From a hinge beside the left hip, this part reaches round to the front of the thigh and pushes it. Datum: the middle of the hinge's 5 mm pin, which runs fore and aft with its front end raised 22°. The pin must sit fast in this part. It turns in two ears that leave 16.3 mm between them, in bushes centred 22 mm apart; the whole hinge is 37 mm wide. There the part has to set off forward and 42° downward, in line with the lug that carries the ears. A plastic block, 24 mm wide and 60 high, is screwed to its lower end: its upright mounting face lies 103 mm forward and 91 mm inward, and its two 2.9 mm screws 265 and 303 mm down. The thigh takes up to 97 N fore and aft. The hinge swings 97° each way, until the part's root lies flat on ribs on the ears. Low weight matters; rain and sweat; 30,000 a year. Carbon laminate isn't available.

The force bends the part fore and aft, by 97 x 0.284 = 27.5 N m at the hinge. So the blade starts on edge there, 37 mm wide and up to 9 mm thick, and twists through a right angle until it lies flat before the thigh, 31 mm wide and 5.5 mm thick, where the bending has faded.

I forge it in 6061-T6. A forging gives the twist without cutting it from a block, and the hinge knuckle comes in the same piece. The weakest place is the neck behind the knuckle, about 15 x 8 mm; it sees some 90 MPa in bending. The thigh lies 91 mm inward, so the force also twists the neck, by 97 x 0.091 = 8.8 N m, which adds up to 36 MPa of shear. Together they make at most some 110 MPa, 40% of the alloy's yield.

The knuckle's flanks are milled to 16 mm, with relieved corners that clear the ears. The pin is pressed into a bore 0.02 mm under size, and an M3 screw from the inner side locks it. Two 3.2 mm holes take the block's screws.

The part in build123d (millimetres):

```python
"""Left lever, drawn where it sits on the wearer: x points to the rear, y to the wearer's right, z up.
The middle of the hinge pin lies at (-54.1, -192.5, 347.4)."""

from functools import cache
from math import acos, atan2, comb, cos, radians, sin, sqrt, tan
from build123d import *

HIP_Z, HIP_Y = 386, 191.5  # the hip axis: its height, and how far out from the wearer's middle
FRAME_TILT = 42
FRAME_OFFSET = 7.5
SPLAY = 3  # the lug points so many degrees outward
PIN_PRESS = 0.02
HINGE_X, HINGE_Z, HINGE_SKEW = -66, -2.5, 26
LUG_W = 37
KNUCKLE_D = 11.6
KNUCKLE_W = 16
HINGE_PIN_D = 5
LEVER_GAP = 6.5
LOCK_SCREW_LEAN = 27
LOCK_SCREW_L = 4
LEVER_ROOT = 14  # straight below the hinge
LEVER_REAR = [32, (-128, -203, 253), (-160, -162, 216), 53]  # lead-in, control points and lead-out of the edge that turns outward
LEVER_FRONT = [24, (-154, -162, 256), (-161, -150, 255), 76]  # and of the edge that turns inward
LEVER_SECTIONS = [(0, 2.5, 2, 2), (0.15, 2.3, 1.9, 1.8), (0.4, 2.5, 1.6, 1.6), (0.7, 2.4, 1.4, 1.2), (1, 2.2, 1.1, 0.02)]  # place, edge radius, outer and inner crown
TIP_X, TIP_W, TIP_TOP, TIP_BOTTOM = -159, 31, 102, 25
TIP_RIDGE = [(1.8, 13.2, 104.5, 114), (3.6, 9.5, 105.5, 108)]  # across the inner face, above the pivot block: height, half width, from, to
CUFF_Y = 101
CUFF_Z = 63
BLOCK_SCREW = 19


def point(place, *at):
    return (place * Pos(*at)).position


SLOPE = Pos(0, 0, HIP_Z) * Rot(0, -FRAME_TILT, 0)
FRAME = SLOPE * Pos(0, 0, FRAME_OFFSET)
HIP_IN_FRAME = Pos(0, -HIP_Y, -FRAME_OFFSET) * Rot(0, 0, SPLAY) * Rot(90, 0, 0)
HIP = FRAME * HIP_IN_FRAME
HINGE_IN_HIP = Pos(HINGE_X, FRAME_OFFSET, HINGE_Z) * Rot(0, 0, HINGE_SKEW - 90)  # x along the pin, y up toward the lug
HINGE = HIP * HINGE_IN_HIP
REARWARD = Plane.YZ.location
LOW = (Align.CENTER, Align.CENTER, Align.MIN)


def corner_arcs(corners, closed=True):
    """For each corner (x, y, radius) of a polygon: where its arc starts, its middle and where it ends."""
    spots, arcs = [Vector(*c[:2]) for c in corners], []
    for k, (c, p) in enumerate(zip(corners, spots)):
        if len(c) < 3 or not c[2] or not closed and k in (0, len(corners) - 1):
            arcs.append((p, p, p))
            continue
        back, on = (spots[k - 1] - p).normalized(), (spots[(k + 1) % len(spots)] - p).normalized()
        half = acos(back.dot(on)) / 2
        arcs.append((p + back * (c[2] / tan(half)), p + (back + on).normalized() * (c[2] / sin(half) - c[2]), p + on * (c[2] / tan(half))))
    return arcs


def outline_edges(corners, closed=True):
    arcs, edges = corner_arcs(corners, closed), []
    for k, (start, middle, end) in enumerate(arcs):
        if (end - start).length > 1e-6:
            edges.append(Edge.make_three_point_arc(start, middle, end))
        if (closed or k < len(arcs) - 1) and (arcs[(k + 1) % len(arcs)][0] - end).length > 1e-6:
            edges.append(Edge.make_line(end, arcs[(k + 1) % len(arcs)][0]))
    return edges


def outline(corners, plane=Plane.XY):
    """A polygon with rounded corners, facing the way its plane faces."""
    face = Face(Wire(outline_edges(corners)))
    return plane * (face if face.normal_at().Z > 0 else -face)


def oblong(x0, x1, y0, y1, r=0, plane=Plane.XY):
    return outline([(x0, y0, r), (x1, y0, r), (x1, y1, r), (x0, y1, r)], plane)


SKEW = tan(radians(HINGE_SKEW))


def lug_corner(side, y, inset=0, r=0):
    """On the lug's rear (1) or front (-1) edge, y from the hinge pin."""
    return side * (LUG_W / 2 - inset) / cos(radians(HINGE_SKEW)) + y * SKEW, y, r


def blade_section(a, b, way, r, outer, inner):
    """Across the lever from edge a to edge b: two round edges, and a crown on the outer and on the inner face."""
    across = (b - a).normalized()
    out, middle, half = across.cross(way).normalized(), (a + b) / 2, (b - a).length / 2 - r
    edge = lambda end, face, crown: middle + across * (end * (half + r * sin(2 * atan2(crown, half)))) + out * (face * r * cos(2 * atan2(crown, half)))
    arch = lambda end, face, crown: (Edge.make_three_point_arc(edge(-end, face, crown), middle + out * (face * (r + crown)), edge(end, face, crown)) if crown else
                                     Edge.make_line(edge(-end, face, 0), edge(end, face, 0)))
    return Face(Wire([Edge.make_three_point_arc(edge(-1, -1, inner), a, edge(-1, 1, outer)), arch(1, 1, outer), Edge.make_three_point_arc(edge(1, 1, outer), b, edge(1, -1, inner)), arch(-1, -1, inner)]))


LEVER_WAY = -Plane(HIP).x_dir


@cache
def lever_sections(count=17):
    """The blade leaves the hinge on edge and turns through a right angle to lie flat before the thigh."""
    edges, sections = [], []
    for side, (lead_in, *controls, lead_out) in ((1, LEVER_REAR), (-1, LEVER_FRONT)):
        start, end = point(HINGE, *lug_corner(side, -LEVER_GAP)[:2]) + LEVER_WAY * LEVER_ROOT, Vector(TIP_X, -CUFF_Y - side * TIP_W / 2, TIP_TOP)
        edges.append([start, start + LEVER_WAY * lead_in, *map(Vector, controls), end + Vector(0, 0, lead_out), end])
    bezier = lambda spots, t: sum((p * (comb(len(spots) - 1, k) * (1 - t) ** (len(spots) - 1 - k) * t ** k) for k, p in enumerate(spots)), Vector())
    for t in (k / (count - 1) for k in range(count)):
        low, high = next(pair for pair in zip(LEVER_SECTIONS, LEVER_SECTIONS[1:]) if t <= pair[1][0])
        r, outer, inner = [p + (q - p) * (t - low[0]) / (high[0] - low[0]) for p, q in zip(low[1:], high[1:])]
        way = sum((bezier([q - p for p, q in zip(edge, edge[1:])], t) for edge in edges), Vector())
        sections.append(blade_section(bezier(edges[0], t), bezier(edges[1], t), way, r, outer, inner))
    return sections


LEVER_STOCK, RELIEF_D = 1, 3
RELIEF = (KNUCKLE_W / 2 + RELIEF_D / sqrt(8), RELIEF_D / sqrt(8) - LEVER_GAP)
LOCK_SCREW = Rot(-LOCK_SCREW_LEAN, 0, 0) * Pos(0, 0, -HINGE_PIN_D / 2 - LOCK_SCREW_L)  # z toward the pin
BLOCK_SCREWS = [Pos(TIP_X, -CUFF_Y, CUFF_Z + side * BLOCK_SCREW) * REARWARD for side in (-1, 1)]


@cache
def lever_forging():
    sections, r = lever_sections(), KNUCKLE_D / 2
    straight, reach = LEVER_ROOT + LEVER_STOCK / cos(radians(HINGE_SKEW)), KNUCKLE_W / 2 + LEVER_STOCK + r
    knuckle = blade_section(point(HINGE, reach, 0), point(HINGE, -reach, 0), LEVER_WAY, r, 0, 0)
    with BuildPart() as tip:
        extrude(sections[-1], amount=TIP_TOP - TIP_BOTTOM, dir=(0, 0, -1))
        extrude(oblong(-CUFF_Y - TIP_W / 2 - 0.4, -CUFF_Y + TIP_W / 2 + 0.4, TIP_BOTTOM + 0.4, TIP_TOP + 20, 6, Plane.YZ.offset(TIP_X)), amount=10, both=True, mode=Mode.INTERSECT)
    with BuildPart() as lever:
        loft(sections)
        extrude(sections[0], amount=straight, dir=-LEVER_WAY)
        loft([Pos(-LEVER_WAY * straight) * sections[0], knuckle], ruled=True)
        revolve(knuckle.split(Plane(HINGE)), Axis(HINGE.position, -Plane(HINGE).x_dir), 180)
        add(tip.part)
        loft([oblong(-CUFF_Y - half, -CUFF_Y + half, z0, z1, 1, Plane.YZ.offset(TIP_X + x)) for x, half, z0, z1 in TIP_RIDGE])
        with Locations(*[HINGE * Pos(0, -LEVER_GAP - 0.6, side * (sum(LEVER_SECTIONS[0][1:3]) + 1.1)) for side in (-1, 1)]):  # the seam between knuckle and blade
            Cylinder(1.5, 2 * LUG_W, rotation=(0, 90, 0), mode=Mode.SUBTRACT)
    return lever.part


@cache
def make_left_lever():
    with BuildPart() as lever:
        add(lever_forging())
        for side in (-1, 1):  # the knuckle's flanks, and the shoulders that clear the ears
            extrude(oblong(side * KNUCKLE_W / 2, side * LUG_W, -LEVER_GAP, KNUCKLE_D, plane=Plane(HINGE)), amount=KNUCKLE_D, both=True, mode=Mode.SUBTRACT)
            with Locations(HINGE * Pos(side * RELIEF[0], RELIEF[1])):  # the cutter clears the corner for the ear
                Cylinder(RELIEF_D / 2 + 0.01, 2 * KNUCKLE_D, mode=Mode.SUBTRACT)
        with Locations(HINGE):
            Cylinder((HINGE_PIN_D - PIN_PRESS) / 2, 2 * KNUCKLE_W, rotation=(0, 90, 0), mode=Mode.SUBTRACT)
        with Locations(HINGE * LOCK_SCREW):
            Cylinder(3 / 2, LOCK_SCREW_L + 1, align=LOW, mode=Mode.SUBTRACT)
        with Locations(*BLOCK_SCREWS):
            Cylinder(3.2 / 2, 12, mode=Mode.SUBTRACT)
    return lever.part


result = make_left_lever()
```
